Lower shell of a drone camera, carrying the yaw motor. Datum: motor seat, yaw axis. "In" is toward the boards.

- Motor: pilot 10.4 × 1, three M1.4 × 2.5 screws on a 13.6 mm circle, 1.5 mm dowel at radius 6.8. Thread 1.2 mm deep at most. Its board's face lies 2.2 in. Two M1.4 × 4 screws on the same circle hold the board, and its socket for the motor's pins, 1.8 × 4.1, stands in the shell's floor.
- Rotor: 18 mm across, with a lug 3 wide at radius 8.4 to 9, 0.3 to 1.7 out. Stop it 5 degrees past ±160, against 5.1 mNm.
- A turning hub, 20.5 across, with an arm 15 wide reaching out to one side, starts 6.3 out.
- Upper shell: seam 9.5 in, left 0.2 open so that the case screws clamp the board; 39.8 over flats, 41.8 over corners.
- A 36.4 mm board, its face 5.3 in, is clamped by four M2 screws on a 32 mm square, tips 2.3 in.
- On that face: USB-C at front centre, 6.75 × 3.5 power socket at rear, 5 right. A lamp shows at front centre, 7.4 in. Windows across the seam continue the upper shell's.
- IP40. 20,000 yearly.

The shell has ports in its walls, seats for a motor and a board, and a stop: many shapes in one piece, which suits moulding. PA6-GF30 is stiffer than plain nylon, which the motor's seat needs. Two slides form the closed ports.

The walls are 1.3 mm at the flats and the motor's floor 1.0 mm, with pads that make it 1.3 mm under each motor screw. A 2.5 mm screw then enters the motor by 1.2 mm. The floor is the part's softest place, and the collar round it helps.

That collar is 26.8 mm outside and 23.8 inside, and ends 5.4 mm out, which leaves 0.9 mm to the turning hub. A block on its wall, 1.4 mm high and spanning about 9 degrees, meets the rotor's lug at 165 degrees either way. The force there is only 5.1 / 8.7 = 0.6 N.

Corner pads end on the board's face and hold brass inserts, 3 mm long, for the case screws. Lips 0.9 mm high in the corners locate the upper shell.

The model, in CadQuery:

```python
"""Base bottom. z runs outward along the yaw axis from the top of the upper shell, so the motor's seat lies at z = 16.3; y points forward and x left."""

import math
import cadquery as cq

YAW_RANGE = (-160, 160)
OVERTRAVEL = 5  # from the end of a range to its hard stop
DRAFT = 0.7
FIT = 0.05  # play a side round the motor's pilot
FAR = 80
BASE_FLAT, BASE_LUG, LUG_RAMP, LUG_R = 19.9, 20.9, (13.8, 16), 4.3
BASE_SEAM = 6.8
BASE_H = 16.3
BASE_BEVEL = 1.3
ROOM_HALF = 18.6
ROOM_R = 2.4
CORNER_PITCH = 32
CORNER_PAD = 13.3
INSERT_D = 3
LIP_W, LIP_H, LIP_FROM = 0.9, 0.9, 15.6  # locating lips in the corners
COLLAR_D, COLLAR_BORE, COLLAR_END = 26.8, 23.8, 21.7
PORT_SKIN = 0.9
PORT_PLAY = 0.2
POWER_WINDOW, NAIL_ROOM = 7.3, 0.6  # the window's ends are flared, so that two nails grip the plug
LAMP_D, LAMP_Z = 0.9, 8.9
CARD_WINDOW = (9.4, 5.2, 9.4)
BOARD_T = 1.2
VIDEO_Z = 4.2
SPACER_H = 4.4
CONTROL_Z = VIDEO_Z + BOARD_T + SPACER_H
TONGUE_MARGIN = 0.45
BOARD_SHIFT = 0.3  # the control board goes in so far back, and is then pushed forward into the USB window
GH_PITCH = 1.25
GH_ENDS = 4.5
GH_H = 4.25
HDMI_W = 6.5
HDMI_H = 2.9
USB_W = 8.94
USB_H = 3.26
POWER_H = 3.5
NETWORK_X, HDMI_X, POWER_X, SIGNAL_Y, CARD_Y = -4, 8.4, -5, 7.2, 7.4
FLANGE_D = 16.2
SPIGOT_D = 10.4
LUG_W = 3
LUG_BORE = 16.8
STOP_H = 1.4
STATOR_PCD, STATOR_SCREWS, BOARD_SCREWS, STATOR_DOWEL = 13.6, (30, 150, 270), (110, 320), (6.8, 180)
DOWEL_HOLE = 1.55
SCREW_HOLE = 1.6
TERMINAL_R = 6.7
TERMINAL_ANGLE = 230
PHASE_SOCKET = (1.8, 4.1, 2)
SEAT_FLOOR = 1
SEAT_BOSS_D = 3.4
SCREW_FLOOR = 1.3
DRIVER_Z = -2.2
STOP_GAP = 0.2
EDGE_R = 0.35


def tan(angle):
    return math.tan(math.radians(angle))


def polar(radius, angle):
    return radius * math.cos(math.radians(angle)), radius * math.sin(math.radians(angle))


def on_circle(diameter, angles):
    return [polar(diameter / 2, angle) for angle in angles]


def level(z):
    return cq.Workplane("XY", origin=(0, 0, z))


def four_ways(points):
    """A quarter of an outline, counter-clockwise from the x axis, mirrored into the whole."""
    half = points + [(-x, y) for x, y in points[::-1]]
    return half + [(-x, -y) for x, y in half]


def rounded(points, radii):
    """A polygon with a radius at each corner."""
    corners = [cq.Vector(x, y, 0) for x, y in points]
    wire = cq.Wire.makePolygon(corners, close=True)
    for corner, radius in zip(corners, radii):
        vertex = min(wire.Vertices(), key=lambda v: (v.Center() - corner).Length)
        wire = wire.fillet2D(radius, [vertex])
    return wire


def rounded_square(half, radius):
    return cq.Sketch().rect(2 * half, 2 * half).vertices().fillet(radius)


def pin(diameter, start, end, angle=DRAFT):
    """A round boss or core that narrows from z = start toward z = end."""
    height = abs(end - start)
    way = cq.Vector(0, 0, 1 if end > start else -1)
    cone = cq.Solid.makeCone(diameter / 2, diameter / 2 - height * tan(angle), height, cq.Vector(0, 0, start), way)
    return cq.Workplane(obj=cone)


def seat_bosses():
    """Behind a stator's seat: two posts on which the motor board lies, and a pad under each stator screw."""
    posts, pads = [
        level(end).pushPoints(on_circle(STATOR_PCD, angles)).circle(SEAT_BOSS_D / 2).extrude(-end - SEAT_FLOOR / 2)
        for angles, end in ((BOARD_SCREWS, DRIVER_Z), (STATOR_SCREWS, -SCREW_FLOOR))
    ]
    return posts.union(pads)


def seat_holes():
    """Pilot, window for the phase socket, and holes for screws and dowel."""
    pilot = level(DRIVER_Z).circle(SPIGOT_D / 2 + FIT).extrude(-DRIVER_Z)
    length = TERMINAL_R / 2
    window = (
        cq.Workplane(origin=(TERMINAL_R + PHASE_SOCKET[0] / 2 + PORT_PLAY - length, 0, -SEAT_FLOOR))
        .box(length, PHASE_SOCKET[1] + 2 * PORT_PLAY, SEAT_FLOOR, centered=(False, True, False))
        .rotate((0, 0, 0), (0, 0, 1), TERMINAL_ANGLE)
    )
    screws = (
        level(DRIVER_Z)
        .pushPoints(on_circle(STATOR_PCD, STATOR_SCREWS + BOARD_SCREWS))
        .circle(SCREW_HOLE / 2)
        .extrude(-DRIVER_Z)
    )
    dowel = level(-SEAT_FLOOR).pushPoints([polar(*STATOR_DOWEL)]).circle(DOWEL_HOLE / 2).extrude(SEAT_FLOOR)
    return pilot.union(window).union(screws).union(dowel)


def hard_stop(travel, bore):
    """The arc that the rotor cup's lug meets just past each end of a joint's travel; it runs out into the wall of the bore."""
    free = OVERTRAVEL + math.degrees(math.asin(LUG_W / LUG_BORE))
    return (
        cq.Workplane("XZ")
        .moveTo(FLANGE_D / 2 + STOP_GAP, 0)
        .rect((bore - FLANGE_D) / 2 - STOP_GAP + FIT, STOP_H, centered=False)
        .revolve(360 - (travel[1] - travel[0]) - 2 * free, (0, 0, 0), (0, 1, 0))
        .rotate((0, 0, 0), (0, 0, 1), travel[1] + free)
    )


def base_outline(inset=0):
    """The outline with every side moved inward by the inset."""
    ramp = math.atan2(BASE_LUG - BASE_FLAT, LUG_RAMP[1] - LUG_RAMP[0])
    shift = inset * math.tan(ramp / 2)
    flat, lug = BASE_FLAT - inset, BASE_LUG - inset
    side = [(flat, LUG_RAMP[0] + shift), (lug, LUG_RAMP[1] + shift)]
    quarter = side + [(lug, lug)] + [(y, x) for x, y in side[::-1]]
    return rounded(four_ways(quarter), [2 + inset, 2 - inset, LUG_R - inset, 2 - inset, 2 + inset] * 4)


def base_block():
    bottom = base_outline().moved(cq.Location((0, 0, BASE_SEAM)))
    top = base_outline((BASE_H - BASE_SEAM) * tan(DRAFT)).moved(cq.Location((0, 0, BASE_H)))
    return cq.Workplane(obj=cq.Solid.makeLoft([bottom, top], True))


def base_room(grow=0):
    return rounded_square(ROOM_HALF + grow, ROOM_R + grow)


def corner_pads(start, end, reach=BASE_LUG + 1, radius=2.2):
    """Four pads, from CORNER_PAD outward in both directions, that narrow downward from z = start to z = end."""
    pad = (
        cq.Workplane("YX", origin=(0, 0, start))
        .placeSketch(rounded_square((reach - CORNER_PAD) / 2, radius))
        .extrude(start - end, taper=DRAFT)
        .val()
    )
    pitch = CORNER_PAD + reach
    return cq.Workplane().rarray(pitch, pitch, 2, 2).eachpoint(lambda loc: pad.moved(loc))


def corner_lips():
    return (
        level(BASE_SEAM - LIP_H)
        .placeSketch(base_room(LIP_W))
        .extrude(LIP_H)
        .cut(level(BASE_SEAM - LIP_H).placeSketch(base_room()).extrude(LIP_H))
        .cut(level(BASE_SEAM).box(FAR, 2 * LIP_FROM, 4 * LIP_H))
        .cut(level(BASE_SEAM).box(2 * LIP_FROM, FAR, 4 * LIP_H))
    )


def gh_width(ways):
    return (ways - 1) * GH_PITCH + GH_ENDS


def hdmi_outline(grow=0):
    half, top = HDMI_W / 2 + grow, HDMI_H + grow
    return [(-half, top), (-half, 1.1), (1.1 - half, -grow), (half - 1.1, -grow), (half, 1.1), (half, top)]


def seam_windows(card_width):
    """The four openings that lie across the seam."""
    deck, play = VIDEO_Z + BOARD_T, PORT_PLAY
    network = cq.Workplane(origin=(NETWORK_X, -BASE_FLAT, deck + GH_H / 2)).box(
        gh_width(8) + 2 * play, 4, GH_H + 2 * play
    )
    signal = cq.Workplane(origin=(-BASE_FLAT, SIGNAL_Y, CONTROL_Z - GH_H / 2)).box(
        4, gh_width(5) + 2 * play, GH_H + 2 * play
    )
    card = cq.Workplane(origin=(BASE_FLAT, CARD_Y, CARD_WINDOW[1])).box(
        4, card_width, CARD_WINDOW[2] - CARD_WINDOW[1], centered=(True, True, False)
    )
    hdmi = (
        cq.Workplane("XZ", origin=(HDMI_X, 2 - BASE_FLAT, deck))
        .polyline(hdmi_outline(0.15))
        .close()
        .extrude(4)
        .edges("|Y")
        .fillet(0.4)
    )
    return network.union(signal).union(card).union(hdmi)


def wall_pocket(at, turn, width, end, skin=PORT_SKIN):
    """A groove in the inside of a wall, from the seam to z = end, for a socket or a board's tongue; turn 0 is the front wall."""
    return (
        level(BASE_SEAM)
        .center(at, BASE_FLAT - skin - 1)
        .rect(width + 2 * PORT_PLAY, 2)
        .extrude(end - BASE_SEAM, taper=DRAFT)
        .rotate((0, 0, 0), (0, 0, 1), turn)
    )


def port_windows():
    """USB-C with the lamp's pinhole in front, and the power socket behind."""
    deck, skin, half = CONTROL_Z + BOARD_T, BASE_FLAT - PORT_SKIN, POWER_WINDOW / 2
    side = [(half, 1 - ROOM_HALF), (half, -skin), (half + NAIL_ROOM, -BASE_FLAT), (half + NAIL_ROOM, -FAR)]
    front = (
        cq.Workplane("XZ", origin=(0, ROOM_HALF - 1, 0))
        .moveTo(0, deck + USB_H / 2)
        .slot2D(USB_W + 4 * FIT, USB_H + 4 * FIT)
        .moveTo(0, LAMP_Z)
        .circle(LAMP_D / 2)
        .extrude(-FAR)
    )
    power = (
        cq.Workplane(origin=(POWER_X, 0, deck - 2 * FIT))
        .polyline([(-x, y) for x, y in side] + side[::-1])
        .close()
        .extrude(POWER_H + 4 * FIT)
    )
    return front.union(power)


def base_bottom_room():
    floor, deck = BASE_H - SEAT_FLOOR, CONTROL_Z + BOARD_T
    inserts = (
        level(deck)
        .rarray(CORNER_PITCH, CORNER_PITCH, 2, 2)
        .circle(INSERT_D / 2)
        .extrude(floor - 0.3 - deck)
    )
    return (
        level(BASE_SEAM)
        .placeSketch(base_room())
        .extrude(floor - BASE_SEAM, taper=DRAFT)
        .faces(">Z")
        .edges()
        .chamfer(0.5)
        .cut(corner_pads(floor, deck))
        .union(wall_pocket(0, 0, USB_W, deck + USB_H + PORT_PLAY))
        .union(wall_pocket(-POWER_X, 180, POWER_WINDOW, deck + POWER_H + PORT_PLAY))
        .union(wall_pocket(SIGNAL_Y, 90, gh_width(5) + 2 * (TONGUE_MARGIN + BOARD_SHIFT), deck + PORT_PLAY))
        .cut(seat_bosses().translate((0, 0, BASE_H)))
        .union(inserts)
    )


# the bevel follows the corner lugs, and only grazes the sides
spread = BASE_H - BASE_BEVEL
bevel = cq.Workplane().placeSketch(rounded_square(BASE_LUG + spread, LUG_R + spread)).extrude(BASE_H, taper=45)

result = (
    base_block()
    .intersect(bevel)
    .union(pin(COLLAR_D, BASE_H, COLLAR_END))
    .cut(pin(COLLAR_BORE, COLLAR_END, BASE_H))
    .faces(">Z")
    .edges()
    .fillet(EDGE_R)
    .union(corner_lips())
    .cut(base_bottom_room())
    .cut(seam_windows(CARD_WINDOW[0]))
    .cut(port_windows())
    .union(hard_stop(YAW_RANGE, COLLAR_BORE).translate((0, 0, BASE_H)))
    .cut(seat_holes().translate((0, 0, BASE_H)))
)
```
